- Front half of a talking toy robot's head, with its smile.
- Datum: head's middle, y back, z up. Meets the rear shell at y 0, outline about 42 × 53 mm.
- Rear shell: recesses 1.2 deep. Round, 3.68, at x −8.5, z 20.8; slot, 3.68 wide, at x 9.9, z −17.9; loose ones, 4.1, at 8.5, 20.8 and −9.9, −17.9. Screws 2 × 8 through each, heads at y 2.6.
- Neck ball, 8 mm, at z −21.5, pushed forward with 18 N; 4.6 mm stem tilts 20°.
- Eyes: lens and rim, x 3.9 to 18.2 each side, z −8.4 to 17.8. The lens's back is a sphere of 23.3 mm radius about y 1.2. Behind each rim a 1.2 mm peg, at x ±14.4, z 13.9, reaches back to y −10.9.
- Ears: 22.8 mm neck, 25.2 mm flange, axes at x ±20, z −3.2, 3.5° down. A lug 2 mm wide on top of each neck, out to 12.4 mm from the axis, keeps the ear from turning.
- Button: 7 mm, with a 9 mm flange below z 24.2. Its 4.2 mm stem works a switch below, with a stroke of 0.25 mm; 0.45 mm beyond that, which leaves room for a switch that sits low, the shells stop the flange and take a hard push.
- Touch foil 6 × 6 behind the forehead.
- 200,000 a year.

A white, tough shell with fine detail at this volume is a job for moulded ABS. The wall is 1.6 mm, and the mould opens forward and back.

The neck's half socket is a true 8 mm, so the pushed ball beds in it. It forms the end of a tube, not a solid block, which lessens the sink mark round the mouth. It does not rule it out: where the tube meets the 1.6 mm face, its own wall is 2.2 to 2.7 mm thick, and a faint ring can show.

Four spigots, 3.6 mm across, enter the rear shell's recesses. Their bosses are cored at 1.7 mm down to the wall, and each screw gets about 6.6 mm of thread.

Round each eye the wall steps back to a ledge 1.2 mm thick. Lens and rim are laid in from the front, with 0.2 mm round them.

The smile is a groove 0.3 mm deep. The mouth is 0.6 mm deep and leaves 1 mm of wall. A small flat under the chin gives a place to trim the gate.

CAD program (build123d, mm):

```python
"""Face shell."""

import functools
import math
from bisect import bisect
from itertools import accumulate
from build123d import *

NECK_Z, HEAD_Z = 72.8, 94.3
PLAY = 0.1
LEAD_IN = 0.3
DRAFT = 1.5
SCREW_PILOT = 1.6
SPIGOT_D = 3.6
SPIGOT = 1.2
HEAD_WALL = 1.6
HEAD_ROWS = [  # x, bottom, top, depth of the face and of the back, lean of the section
    (0, -26.3, 26.3, 25.2, 24.8, 0), (6, -26, 25.8, 24.7, 24.3, 0), (11, -24.9, 24.2, 23.2, 22.9, 0.5),
    (15, -23.1, 21.7, 21, 20.8, 1), (18, -20.7, 18.7, 18.6, 18.4, 2), (19.9, -18.6, 15.1, 16.5, 16.2, 3),
    (21.2, -16.2, 11, 13.8, 13.8, 3.5)]
BACK_FULL = 1.85  # the crown falls away behind
TEMPLE_X, TEMPLE_Z = 11.9, 10.2  # axis of the helmet's bulge above each ear
TEMPLE = [(0, -5), (5, -5), (9.7, -1.2, 2), (9.2, 13.4, 5), (4.5, 16.3, 3), (0, 16.5)]  # radius, y, corner
SMILE = [(0, -19.8), (5, -19.5), (10, -18.6), (14.5, -16.7), (18.6, -13.2)]
SMILE_W, SMILE_DEEP, MOUTH_L, MOUTH_W, MOUTH_DEEP = 0.55, 0.3, 5.2, 0.75, 0.6
EYE = [(4.8, 15), (5.8, 17.2), (8, 17.8), (12.8, 16.4), (16.6, 12.6), (18.2, 6), (17.8, -1), (15.3, -6.2), (10.5, -8.4),
       (6, -8), (4, -5.5), (3.9, 0), (4.3, 8)]
PANE = [(6.6, 13), (7.3, 14.8), (9, 15.4), (12.2, 14.2), (14.9, 11), (16, 5.5), (15.7, -0.3), (13.7, -4.4), (10.3, -6.2),
        (7.2, -6), (5.8, -4.3), (5.7, 0.3), (6.1, 7)]
LENS_SEAT_R = 23.3
LEDGE_R = 22.1
EYE_CENTRE = (0, 1.2, 0)
RIM_PEG = (14.4, 13.9)
RIM_PEG_D = 1.2
EAR_KEY_W = 2
EAR_X, EAR_Z, EAR_LEAN = 20, -3.2, 3.5
EAR_R = 15
EAR_NECK_R = 11.4
EAR_FLANGE_R = 12.6
HEAD_SCREWS = [(-8.5, 20.8), (8.5, 20.8), (-9.9, -17.9), (9.9, -17.9)]  # the first and the last locate the shells
FACE_BOSS_D = 4
CHIN_Z = -25.9  # a flat beside the neck, on which the gate is trimmed
NECK_BALL, NECK_STEM, NECK_SWING = 8, 4.6, 20
BUTTON_D, BUTTON_FLANGE_D, BUTTON_Z, BUTTON_STROKE = 7, 9, 24.2, 0.25
BUTTON_PLAY, BUTTON_OVERRUN = 0.3, 0.45  # above the flange, and beyond the stroke below it: room for a switch that sits high or low
BUTTON_FLANGE_T = 1
BUTTON_STEM = 4.2
FLANGE_Z = BUTTON_Z - BUTTON_PLAY - BUTTON_FLANGE_T
FOIL_W = 6
FOIL_H = 6
FOIL_R = 23.5
FOIL_RISE = 51
FRONT, BACK = -1, 1
X, Y, Z = Vector(1, 0, 0), Vector(0, 1, 0), Vector(0, 0, 1)


def tan(degrees):
    return math.tan(math.radians(degrees))


def polar(radius, degrees):
    return radius * math.cos(math.radians(degrees)), radius * math.sin(math.radians(degrees))


def both(half):
    """A run of points with its mirror image."""
    return [(-p[0], *p[1:]) for p in half[::-1] if p[0]] + list(half)


def along_y(x=0, y=0, z=0, way=1):
    return Plane((x, y, z), x_dir=X, z_dir=Y * way)


def outline(corners):
    """A polygon; a third number rounds that corner."""
    with BuildSketch() as sketch:
        points = [c[:2] for c in corners]
        clockwise = sum(a[0] * b[1] - a[1] * b[0] for a, b in zip(points, points[1:] + points[:1])) < 0
        Polygon(*(points[::-1] if clockwise else points), align=None)
        for u, v, radius in (c for c in corners if len(c) > 2):
            fillet(sketch.vertices().sort_by_distance((u, v, 0))[0], radius)
    return sketch.sketch


def turned(profile, at=Plane.XY):
    """A profile of (radius, height) revolved about the plane's normal."""
    with BuildPart() as body:
        with BuildSketch(Plane(at.origin, x_dir=at.y_dir, z_dir=at.y_dir.cross(at.z_dir))):
            add(outline(profile))
        revolve(axis=Axis(at.origin, at.z_dir))
    return body.part


def pin(diameter, start, end, at, draft=1.0):
    """A round boss or core pin along the plane's normal, which narrows from start to end."""
    return turned([(0, start), (diameter / 2, start), (diameter / 2 - abs(end - start) * tan(draft), end), (0, end)], at)


def peg(diameter, root, tip, at, draft=1.0):
    """A pin of that diameter at its tip, which is chamfered."""
    r, lead = diameter / 2, math.copysign(LEAD_IN, tip - root)
    return turned([(0, root), (r + abs(tip - root) * tan(draft), root), (r + LEAD_IN * tan(draft), tip - lead), (r - LEAD_IN * 0.7, tip), (0, tip)], at)


def prism(sketch, at, depth, draft=0.0):
    with BuildPart() as body:
        with BuildSketch(at):
            add(sketch)
        extrude(amount=depth, taper=draft)
    return body.part


def block(u0, u1, v0, v1, at, depth, draft=DRAFT):
    return prism(outline([(u0, v0), (u1, v0), (u1, v1), (u0, v1)]), at, depth, draft)


def ball(diameter, at=(0, 0, 0), pole=Y):
    return Plane(at, x_dir=Z if pole != Z else Y, z_dir=pole) * Solid.make_sphere(diameter / 2)


def section(axes, past, level, u0, u1, bulge, full0, full1, lean=0):
    """Half a rounded section from u0 to u1 (fullness 2: an ellipse, 5: nearly square), which leans in from a little past the parting."""
    up, across, out = axes
    half, high = (u1 - u0) / 2, bulge + past
    inward = min(tan(2) * high, half / 2)
    fine = []
    for k in range(201):
        c, s = polar(1, 180 * k / 200)
        fullness = full1 if c > 0 else full0
        rise = abs(s) ** (2 / fullness) if 0 < k < 200 else 0
        u = u0 + half + (half - inward * rise) * math.copysign(abs(c) ** (2 / fullness), c)
        fine.append(up * (level + tan(lean) * (u - EAR_Z)) + across * u + out * (high * rise - past))
    run = [0, *accumulate((b - a).length for a, b in zip(fine, fine[1:]))]
    spots = [(bisect(run, s := run[-1] * k / 12) - 1, s) for k in range(1, 12)]
    points = [fine[0], *(fine[i] + (fine[i + 1] - fine[i]) * ((s - run[i]) / (run[i + 1] - run[i])) for i, s in spots), fine[-1]]
    ways = [(out * way * high - (across + up * tan(lean)) * inward).normalized() * (run[-1] / 12) for way in (1, -1)]
    return Wire([Edge.make_spline(points, ways, parameters=list(range(13)), scale=False), Edge.make_line(fine[-1], fine[0])])


def even(rows, count):
    """Rows at even steps, on curves through the given ones that never overshoot them."""
    steps = [math.hypot(b[0] - a[0], max(abs(v - u) for u, v in zip(a[1:4], b[1:4]))) for a, b in zip(rows, rows[1:])]
    rates = [[(v - u) / h for u, v in zip(a, b)] for a, b, h in zip(rows, rows[1:], steps)]
    slopes = [rates[0], *([2 * p * q / (p + q) if p * q > 0 else 0 for p, q in zip(a, b)] for a, b in zip(rates, rates[1:])), rates[-1]]
    out = []
    for i in range(count):
        s, k = i * sum(steps) / (count - 1), 0
        while k < len(steps) - 1 and s > steps[k]:
            s, k = s - steps[k], k + 1
        t, h = s / steps[k], steps[k]
        out.append([(1 + 2 * t) * (1 - t) ** 2 * a + t * (1 - t) ** 2 * h * p + t * t * (3 - 2 * t) * b + t * t * (t - 1) * h * q
                    for a, b, p, q in zip(rows[k], rows[k + 1], slopes[k], slopes[k + 1])])
    return out


def inset(rows, wall):
    """The rows moved in by a wall's thickness."""
    out = []
    for k, row in enumerate(rows):
        a, b = rows[max(k - 1, 0)], rows[min(k + 1, len(rows) - 1)]
        signs = (-1, 1, 1)
        slopes = [sign * (b[i] - a[i]) / (b[0] - a[0]) for i, sign in enumerate(signs, 1)]
        shift = wall * sum(s / math.hypot(1, s) for s in slopes) / 3
        sizes = [row[i] - sign * (wall * math.hypot(1, s) - s * shift) for (i, sign), s in zip(enumerate(signs, 1), slopes)]
        out.append((row[0] + shift, *sizes, *row[4:]))
    return out


def lofted(rows, axes, wall=0.0, count=17):
    """Half of a smooth body through rows of (level, u0, u1, bulge, fullness at each end); with wall, the room inside it."""
    rows = even(inset(rows, wall) if wall else rows, count)
    with BuildPart() as body:
        loft([Face(section(axes, 0.8 if wall else 0.4, *row)) for row in rows])
    return body.part


def beyond(side, axis=Y, gap=0):
    """All that lies past the parting plane, seen from the half on that side, which stands back by the gap."""
    return Pos(axis * (gap - 100) * side) * Solid.make_box(200, 200, 200, Plane((-100, -100, -100)))


def mirrored(piece):
    with BuildPart() as other:
        add(piece)
        mirror(about=Plane.YZ, mode=Mode.REPLACE)
    return other.part


@functools.cache
def head_skin(side, wall=0.0):
    rows = [(x, low, high, *((face, 2, 2) if side == FRONT else (back, 2, BACK_FULL)), math.copysign(lean, x))
            for x, low, high, face, back, lean in both(HEAD_ROWS)]
    return lofted(rows, (X, Z, Y * side), wall, 19)


def temples(wall=0.0):
    profile = [(max(r - wall, 0), y - math.copysign(wall, y) * (1 if r < 8 else 0.4), *(c - wall for c in corner)) for r, y, *corner in TEMPLE]
    return [turned(profile, along_y(way * TEMPLE_X, 0, TEMPLE_Z)) for way in (1, -1)]


def ear_plane(way):
    """Origin on the head's side, normal along the ear's axis."""
    out, down = polar(1, EAR_LEAN)
    return Plane((way * EAR_X, 0, EAR_Z), x_dir=(way * down, 0, out), z_dir=(way * out, 0, -down))


def ear_key(play, past):
    """The lug that keeps an ear from turning."""
    return block(EAR_NECK_R - 0.5, EAR_FLANGE_R - 0.2 + play, -EAR_KEY_W / 2 - play, EAR_KEY_W / 2 + play, Plane.XY.offset(-2.1 - past), 2.4 + 2 * past, 0)


def grown(points, by):
    """A clockwise outline, moved out along its normals."""
    ways = [Vector(a[1] - b[1], b[0] - a[0]).normalized() for a, b in zip(points[-1:] + points[:-1], points[1:] + points[:1])]
    return [(p[0] + by * w.X, p[1] + by * w.Y) for p, w in zip(points, ways)]


def eye_loop(points, depths):
    return Wire([Edge.make_spline([Vector(x, y, z) for (x, z), y in zip(points, depths)], periodic=True, parameters=list(range(len(points) + 1)))])


def eye_prism(points, by, draft=0.8):
    """The left eye's outline drawn through the face; it opens toward the front by its draft."""
    return Solid.make_loft([eye_loop(grown(points, by + way * 12 * tan(draft)), [-19 - way * 12] * len(points)) for way in (1, -1)], ruled=True)


def eye_ball(radius):
    return ball(2 * radius, EYE_CENTRE, Z)


def rim_peg_notch(way):
    """Room for the eye rim's peg: open outward (1) in the lens's flange, inward (-1) in the face's ledge."""
    x, z = RIM_PEG
    with BuildSketch() as notch:
        with Locations(Location((x, z), math.degrees(math.atan2(z, x))) * Pos(way, 0)):
            SlotCenterToCenter(2, RIM_PEG_D + 0.8)
    return prism(notch.sketch, Plane.XZ.offset(5), 13)


def smile_band(width, reach):
    with BuildSketch() as band:
        with BuildLine():
            low, high = (Spline(*[(x, z + way * width / 2) for x, z in both(SMILE)]) for way in (-1, 1))
            Line(low @ 0, high @ 0)
            Line(low @ 1, high @ 1)
        make_face()
        Rectangle(2 * reach, 60, mode=Mode.INTERSECT)
    return prism(band.sketch, Plane.XZ.offset(6), 20)


def foil_plane():
    forward, up = polar(1, FOIL_RISE)
    return Plane(Vector(0, -forward, up) * FOIL_R, x_dir=X, z_dir=(0, forward, -up))


def head_openings():
    """For the two ears with their keys, the neck's stem and the button."""
    throat = NECK_STEM / 2 / polar(1, NECK_SWING)[0] + PLAY
    guide, stem, flange = BUTTON_D / 2 + 0.15, BUTTON_STEM / 2 + 0.25, BUTTON_FLANGE_D / 2 + 0.25
    return [*(ear_plane(way) * (pin(2 * EAR_NECK_R, -3, 6, Plane.XY, 0) + ear_key(PLAY, 0.5)) for way in (1, -1)),
            turned([(0, 0), (throat, 0), (throat + 8 * tan(NECK_SWING), -8), (0, -8)], Plane.XY.offset(NECK_Z - HEAD_Z)),
            turned([(0, FLANGE_Z - 2.5), (stem, FLANGE_Z - 2.5), (stem, FLANGE_Z), (flange, FLANGE_Z), (flange, BUTTON_Z),
                    (guide, BUTTON_Z + 0.04), (guide, 30), (0, 30)])]


@functools.cache
def head_half(side):
    """What both shells have: the wall, the ear holes, their side of the neck socket and half of the button's guide."""
    socket = NECK_Z - HEAD_Z
    with BuildPart() as room:
        add([head_skin(side, HEAD_WALL), *temples(HEAD_WALL)])
        for way in (1, -1):  # a flat cheek of even thickness under each ear
            add(turned([(0, -1.2), (30, -2.2), (30, 9), (0, 9)], ear_plane(way)), mode=Mode.SUBTRACT)
        add(turned([(0, BUTTON_Z + 0.25), (12, BUTTON_Z - 0.2), (12, 30), (0, 30)]), mode=Mode.SUBTRACT)
        shelf = FLANGE_Z - BUTTON_STROKE - BUTTON_OVERRUN  # takes a hard push off the switch
        add(block(-7.5, 7.5, shelf - 1.1, shelf, Plane.XZ.offset(side), -side * 16, -0.6), mode=Mode.SUBTRACT)
        if side == FRONT:  # the neck socket is the end of a tube
            add(pin(NECK_BALL + 2.6, 0.1, 25, along_y(0, 0, socket, side), -0.6) - pin(5.8, 0, 26, along_y(0, 0, socket + 0.6, side), 0.7), mode=Mode.SUBTRACT)
        else:  # a slimmer one carries the ring that presses the ball into it
            add(pin(NECK_BALL + 0.5, 2, 25, along_y(0, 0, socket), -0.6) - pin(3.9, 0, 26, along_y(0, 0, socket), 0.7), mode=Mode.SUBTRACT)
    with BuildPart() as half:
        add([head_skin(side), *temples()])
        add([beyond(side), beyond(1, Z, CHIN_Z)], mode=Mode.SUBTRACT)
        add(room.part, mode=Mode.SUBTRACT)
        for way in (1, -1):
            add(turned([(0, 0), (EAR_NECK_R, 0), (EAR_R + PLAY, 0.1), (EAR_R + 1, 4), (0, 4)], ear_plane(way)), mode=Mode.SUBTRACT)
        add(ball(NECK_BALL + 2 * PLAY * (side == BACK), (0, 0, socket)), mode=Mode.SUBTRACT)
        add(head_openings(), mode=Mode.SUBTRACT)
    return half.part


@functools.cache
def make_face_shell():
    within = head_skin(FRONT, HEAD_WALL / 2)
    with BuildPart() as socket:  # the wall is set back round each eye, to seat lens and rim
        add(eye_prism(EYE, 1.2))
        add(eye_ball(LEDGE_R), mode=Mode.SUBTRACT)
        add(within, mode=Mode.INTERSECT)
    with BuildPart() as window:
        add(eye_prism(EYE, 2 * PLAY))
        add(eye_ball(LENS_SEAT_R), mode=Mode.SUBTRACT)
        add(eye_prism(PANE, 0.2))
    with BuildPart() as bosses:
        for x, z in HEAD_SCREWS:
            add(pin(FACE_BOSS_D, 0, 20, along_y(x, 0, z, FRONT), -0.7))
        add(block(-FOIL_W / 2 - 1, FOIL_W / 2 + 1, -FOIL_H / 2 - 0.5, FOIL_H / 2 + 0.5, foil_plane().reverse(), 2, -45))
        add(within, mode=Mode.INTERSECT)
    with BuildPart() as face:
        add(head_half(FRONT))
        add([socket.part, mirrored(socket.part)])
        add(bosses.part)
        for way in (1, -1):  # room for the ears' flanges
            add(turned([(0, -3.4), (EAR_FLANGE_R + 0.25, -3.1), (EAR_FLANGE_R + 0.25, -1.66), (EAR_NECK_R, -1.64), (EAR_NECK_R, 0), (0, 0)],
                       ear_plane(way)), mode=Mode.SUBTRACT)
        add([window.part, mirrored(window.part)], mode=Mode.SUBTRACT)
        add(smile_band(SMILE_W, 20) - head_skin(FRONT, SMILE_DEEP), mode=Mode.SUBTRACT)
        add(smile_band(MOUTH_W, MOUTH_L / 2) - head_skin(FRONT, MOUTH_DEEP), mode=Mode.SUBTRACT)
        for x, z in HEAD_SCREWS:  # spigots locate the rear shell, and the bosses are cored down to the wall
            add(peg(SPIGOT_D, -0.5, SPIGOT, along_y(x, 0, z)))
            pilot = pin(SCREW_PILOT + 0.1, -2, 20, along_y(x, 0, z, FRONT), 0.55)
            add([pilot & head_skin(FRONT, HEAD_WALL), pilot - beyond(BACK, gap=-1)], mode=Mode.SUBTRACT)
        notch = rim_peg_notch(-1)
        add([notch, mirrored(notch)], mode=Mode.SUBTRACT)
    return face.part


result = make_face_shell()
```
